Stacked 88 mm long, these sheets form the iron of a two-phase, eight-pole stepper motor that holds 3 N m and turns at 1,000 rpm. The rotor inside is 34.86 mm across with 50 teeth, each 2.88° wide; the air gap is 0.07 mm.

From the motor's axis, the outline is a 56.4 mm square. M5 screws with 8.5 mm heads must pass along its corners on a 47.14 mm square, and M2.5 tie screws run through at x = ±25.6, y = ±16. Each pole carries a coil whose sides are 5.25 mm deep radially and 3 mm wide, with 0.25 mm of insulation round it. A winding needle must reach the slots from the bore with 0.7 mm wire. The sheets must hold together as a pack before the motor is closed. The rearmost sheet is a separate part, pierced where these have pegs, so that nothing stands proud under the rear bell. Once the wound stack is varnished, its bore is honed to 35 mm. The yearly need is 8,750,000.

At 1,000 rpm a 50-tooth rotor reverses the flux at 833 Hz, so the iron must be thin. I stamp it from 0.5 mm M400-50A electrical steel. The bore is stamped at 34.95 mm, which leaves the hone 0.025 mm a side on the way to 35 mm. Stamped at 35 mm, it would have no stock: taking 0.025 mm a side from there would widen the air gap from 0.07 to 0.095 mm.

The poles are 5 mm wide. Each feeds two yoke paths 3 mm thick, so the yoke is no tighter than the pole. The slots run from 19.4 to 25.2 mm, which takes the coil's 5.25 mm and two thicknesses of insulation.

Each shoe has six teeth, as wide as the rotor's, but at 6.9° pitch against its 7.2°. That staggers them by up to 0.75°, which softens the detent, and opens the slot mouth to 2.3 mm for the needle; 7.2° would leave 1.9 mm.

The corners are relieved at 5 mm radius for the mounting screws. Four half-sheared pegs, 2 mm across and 0.25 mm high, press into pits 0.02 mm tighter in the next sheet. They sit outside the slots at x = ±15.5, y = ±25.4, where the yoke is broad.

The model, in build123d:

```python
"""Stator lamination."""

import math
from build123d import *

FRAME = 56.4  # NEMA 23
HALF = FRAME / 2
LAND = 37  # width of each side between the corner reliefs
LAND_R = 1
RELIEF_R = 5  # room for the heads of the mounting bolts
STACK_GROOVE = (2, 0.4, 2)
STACK_GROOVE_X = 11.5
SCREW_HOLE_D = 2.8
TIE_X = 25.6
TIE_Y = 16
SHEET_T = 0.5
BORE_D = 34.95  # as stamped; the hone takes 0.025 a side, to 35
POLES = 8
POLE_STEP = 360 / POLES
POLE_W = 5
SHOE_A = 19.4  # centre to the back of a pole shoe
YOKE_A = 25.2  # centre to the floor of a slot
SLOT_R = 0.5
POLE_TEETH = 6
POLE_TOOTH_STEP = 6.9
ROTOR_TEETH = 50
ROTOR_TOOTH_STEP = 360 / ROTOR_TEETH
TOOTH_ANGLE = 0.4 * ROTOR_TOOTH_STEP
TOOTH_DEPTH = 0.9
TOOTH_FLANK = 8  # the teeth widen toward their roots
SHOE_ANGLE = (POLE_TEETH - 1) * POLE_TOOTH_STEP + TOOTH_ANGLE
PEG_D = 2  # half-sheared pegs interlock the sheets
PEG_H = 0.25
PEG_FIT = 0.02  # the pits and holes are this much tighter
STATOR_PEG_X = 15.5
STATOR_PEG_Y = 25.4
BASE = (Align.CENTER, Align.CENTER, Align.MIN)
TIE_PLACES = [(x, y) for x in (-TIE_X, TIE_X) for y in (-TIE_Y, TIE_Y)]
STATOR_PEGS = [(x, y) for x in (-STATOR_PEG_X, STATOR_PEG_X) for y in (-STATOR_PEG_Y, STATOR_PEG_Y)]


def tan(degrees):
    return math.tan(math.radians(degrees))


def polar(radius, degrees):
    return radius * math.cos(math.radians(degrees)), radius * math.sin(math.radians(degrees))


def turned(point, degrees):
    """A point of the x-y plane, turned about the shaft."""
    c, s = polar(1, degrees)
    return point[0] * c - point[1] * s, point[0] * s + point[1] * c


def body_outline():
    """The square frame with its four relieved corners."""
    with BuildSketch() as outline:
        Rectangle(FRAME, FRAME)
        with GridLocations(FRAME, FRAME, 2, 2):
            RectangleRounded(FRAME - LAND, FRAME - LAND, RELIEF_R, mode=Mode.SUBTRACT)
        fillet([v for v in outline.vertices() if max(abs(v.X), abs(v.Y)) > HALF - LAND_R], LAND_R)
    return outline.sketch


def tooth_gap(radius, step, way):
    """Corners of the gap between two teeth, on +x; way is 1 in a bore and -1 on a rim."""
    x, y = polar(radius, (step - TOOTH_ANGLE) / 2)
    floor = y - TOOTH_DEPTH * tan(TOOTH_FLANK)
    return [(x, -y), (x + way * TOOTH_DEPTH, -floor), (x + way * TOOTH_DEPTH, floor), (x, y)]


def slot_corners(inset=0):
    """Corners of the slot between the poles at 0 and 45 degrees: foot of the first pole, its root, the apex, and back."""
    side, shoe, yoke = POLE_W / 2 + inset, SHOE_A + inset, YOKE_A - inset
    apex = (yoke, yoke * tan(POLE_STEP / 2))
    return [(shoe, side), (yoke, side), apex, turned((yoke, -side), POLE_STEP), turned((shoe, -side), POLE_STEP)]


def slot_mouth():
    """The two tips of the shoes' backs."""
    tip = SHOE_A * tan(SHOE_ANGLE / 2)
    return (SHOE_A, tip), turned((SHOE_A, -tip), POLE_STEP)


def groove_corners(x):
    """A groove in the top edge of a stator sheet, from left to right."""
    width, depth, _ = STACK_GROOVE
    return [(x - width / 2, HALF), (x, HALF - depth), (x + width / 2, HALF)]


def stator_outline():
    """Eight poles of six teeth round an octagon of slots."""
    first, last = slot_mouth()
    with BuildSketch() as slot:
        Polygon((0, 0), first, *slot_corners(), last, align=None)
        fillet([v for v in slot.vertices() if min(math.dist((v.X, v.Y), c) for c in slot_corners()) < 0.01], SLOT_R)
    with BuildSketch() as groove:
        Polygon(*groove_corners(0), (0, FRAME), align=None)
        fillet(groove.vertices().sort_by(Axis.Y)[0], STACK_GROOVE[2])
    gap_angles = [pole * POLE_STEP + (k - POLE_TEETH / 2) * POLE_TOOTH_STEP for pole in range(POLES) for k in range(1, POLE_TEETH)]
    with BuildSketch() as outline:
        add(body_outline())
        with Locations(*[Rot(Z=angle) * Pos(X=x) for angle in (0, 180) for x in (-STACK_GROOVE_X, STACK_GROOVE_X)]):
            add(groove.sketch, mode=Mode.SUBTRACT)
        Circle(BORE_D / 2, mode=Mode.SUBTRACT)
        with PolarLocations(0, POLES):
            add(slot.sketch, mode=Mode.SUBTRACT)
        with Locations(*[Rot(Z=angle) for angle in gap_angles]):
            Polygon((BORE_D / 2 - 1, 0), *tooth_gap(BORE_D / 2, POLE_TOOTH_STEP, 1), align=None, mode=Mode.SUBTRACT)
        with Locations(*TIE_PLACES):
            Circle(SCREW_HOLE_D / 2, mode=Mode.SUBTRACT)
    return outline.sketch


outline = stator_outline()
pegs = STATOR_PEGS
pierced = False

with BuildPart() as sheet:
    extrude(outline, SHEET_T)
    with Locations(*pegs):
        if pierced:
            Hole((PEG_D - PEG_FIT) / 2)
        else:
            Cylinder(PEG_D / 2, SHEET_T + PEG_H, align=BASE)
            Cylinder((PEG_D - PEG_FIT) / 2, PEG_H, align=BASE, mode=Mode.SUBTRACT)

result = sheet.part
```
